- Takes 430 Nm peak, reversing, from a gear wheel to an overhung rack pinion at 297 rpm.
- Heights z count from the middle between the two bearings.
- Taper roller bearings, bore 50: inner faces at z = ±25.75, outer faces of their outer rings at ±47.5. A 0.3 mm grease ring lies inside the upper one.
- Gear wheel: z = −6 to 22, bore 55, keyway for a 16 × 10 × 25 key. It is fitted from below; a spacer fills the space to the lower bearing.
- Lip seal for a 50 mm shaft, z = 57 to 67. The upper bearing has to pass over its track.
- Loose collar, z = 67.5 to 90.
- Rack pinion: z = 90 to 140, bore 45, key 14 × 9 × 40. The rack loads it with 9.15 kN at mid-width.
- Yearly need: 400.

Bending decides this shaft. At the upper bearing's shoulder the load has a 90 mm lever: 0.82 kNm on 50 mm diameter gives 67 MPa. A sharp shoulder may triple that locally to 200 MPa, so I use tempered 42CrMo4, turned and ground on its seats.

The largest step, 62 mm, lies between the wheel and the upper bearing and locates both. From there the diameters fall toward each end, so everything slides on from its own side. The wheel seat is 55.07 mm for a heavy press fit. It starts 0.5 mm inside the wheel, so the spacer bears on the wheel and not on the shaft.

The seal track is induction-hardened against wear and ground to 49.85 mm, so the 50 mm bearing passes without scraping it. The seal goes on over a thin tapered mounting sleeve, because the track's upper edge could cut its lip: the 0.5 mm chamfer at 45° only comes down to 48.85 mm, where the lip needs a slim lead-in down to about 46.5 mm. Such a lead-in would leave the collar a shoulder only 0.7 mm wide, so I keep the edge and let the sleeve cover it. With a 45.1 mm bore the sleeve slides over the pinion seat, and a 0.7 mm wall makes its nose 46.5 mm. From there it widens to a skirt that reaches over the edge onto the track. It is drawn off upward before the collar goes on, and is needed again whenever the seal is renewed. The pinion seat is 45.04 mm for a shrink fit. An M16 thread in its end serves to draw the warm pinion on.

CAD program (build123d, mm):

```python
"""Output shaft."""

from build123d import *

EDGE = 0.5
BEARING_FIT = 0.016
SHRINK_FIT = 0.04  # steel on steel, both ground
WHEEL_FIT = 0.07
TRACK_RELIEF = 0.15  # a lip seal's track is h11, so that the bearing passes over it
PITCH = {3: 0.5, 4: 0.7, 5: 0.8, 6: 1, 8: 1.25, 10: 1.5, 12: 1.75, 16: 2}
TAP_DRILL = {3: 2.5, 4: 3.3, 5: 4.2, 6: 5, 8: 6.8, 10: 8.5, 12: 10.2, 16: 14}
RUN_OUT = 1.6  # pitches of plain hole under a thread
SHIM_PACK = 1
WHEEL_Z = (-6, 22)
PINION_W = 50
PINION_BORE = 45
PINION_Z = 90
OUTPUT_BEARING = (50, 90, 21.75, 20, 17)  # ISO 355 30210: bore, outside, width, cone, cup
OUTPUT_SEAL = (50, 90, 10)  # DIN 3760; goes on over a mounting sleeve, 46.5 at its nose, that covers the track's upper edge
PINION_KEY = (14, 9, 40, 5.5, 3.8)  # DIN 6885: width, height, length, depth in the shaft and in the hub
WHEEL_KEY = (16, 10, 25, 6, 4.3)
GREASE_RING = 0.3  # Nilos AV
PAD_Z = 54
COVER_T = 13
COVER_SPIGOT = 5.5
CUP_Z = PAD_Z - COVER_SPIGOT - SHIM_PACK
OUTPUT_CONE_Z = CUP_Z - OUTPUT_BEARING[2]
WHEEL_BORE = 55
COLLAR_Z = PAD_Z + COVER_T + 0.5
OUTPUT_TOP, OUTPUT_THREAD = PINION_Z + PINION_W, (16, 36)  # DIN 332 D
OUTPUT_SHOULDER_Z = OUTPUT_CONE_Z - GREASE_RING
OUTPUT_SHAFT = [(OUTPUT_BEARING[0] + BEARING_FIT, -CUP_Z, WHEEL_Z[0] + 0.5), (WHEEL_BORE + WHEEL_FIT, WHEEL_Z[0] + 0.5, WHEEL_Z[1]), (62, WHEEL_Z[1], OUTPUT_SHOULDER_Z),
                (OUTPUT_BEARING[0] + BEARING_FIT, OUTPUT_SHOULDER_Z, CUP_Z), (OUTPUT_SEAL[0] - TRACK_RELIEF, CUP_Z, COLLAR_Z), (PINION_BORE + SHRINK_FIT, COLLAR_Z, OUTPUT_TOP)]
WHEEL_KEY_Z = sum(WHEEL_Z) / 2
PINION_KEY_Z = PINION_Z + PINION_W / 2
DOWN = (Align.CENTER, Align.CENTER, Align.MAX)


def contour(steps, inside=False, edge=EDGE, blind=None):
    """Points (r, z) along a stepped shaft or bore, with a lead-in on each corner that stands out. blind: the closed end, 0 or -1."""
    way, points = -1 if inside else 1, []
    for k, (d, z0, z1) in enumerate(steps):
        for z, other, along, end in ((z0, k - 1, 1, 0), (z1, k + 1, -1, -1)):
            rise = way * (d - steps[other][0]) / 2 if 0 <= other < len(steps) else 0 if blind == end else 2 * edge
            c = min(edge, rise / 2)
            points += [(d / 2 - way * c, z), (d / 2, z + along * c)][::along] if c > 0 else [(d / 2, z)]
    return points


def half_section(points):
    with BuildSketch(Plane.XZ) as sketch:
        with BuildLine():
            Polyline(*points, close=True)
        make_face()
    return sketch.sketch


def to_axis(points):
    return half_section([(0, points[0][1]), *points, (0, points[-1][1])])


def turn(steps, edge=EDGE, mode=Mode.ADD):
    revolve(to_axis(contour(steps, edge=edge)), Axis.Z, mode=mode)


def blind_hole(d, depth):
    Cylinder(d / 2, depth, align=DOWN, mode=Mode.SUBTRACT)


def tapped_hole(d, depth):
    blind_hole(d, depth)
    blind_hole(TAP_DRILL[d], depth + RUN_OUT * PITCH[d])


def key_seat(key, shaft, z):
    with BuildSketch(Plane.YZ.offset(shaft / 2 - key[3])) as sketch:
        with Locations((0, z)):
            SlotOverall(key[2], key[0], rotation=90)
    return sketch.sketch


with BuildPart() as shaft:
    turn(OUTPUT_SHAFT)
    extrude(key_seat(WHEEL_KEY, WHEEL_BORE, WHEEL_KEY_Z), WHEEL_KEY[1], mode=Mode.SUBTRACT)
    extrude(key_seat(PINION_KEY, PINION_BORE, PINION_KEY_Z), PINION_KEY[1], mode=Mode.SUBTRACT)
    with Locations((0, 0, OUTPUT_TOP)):
        tapped_hole(*OUTPUT_THREAD)
        Cone(OUTPUT_THREAD[0] / 2, OUTPUT_THREAD[0] / 2 + 1, 1, align=DOWN, mode=Mode.SUBTRACT)

result = shaft.part
```
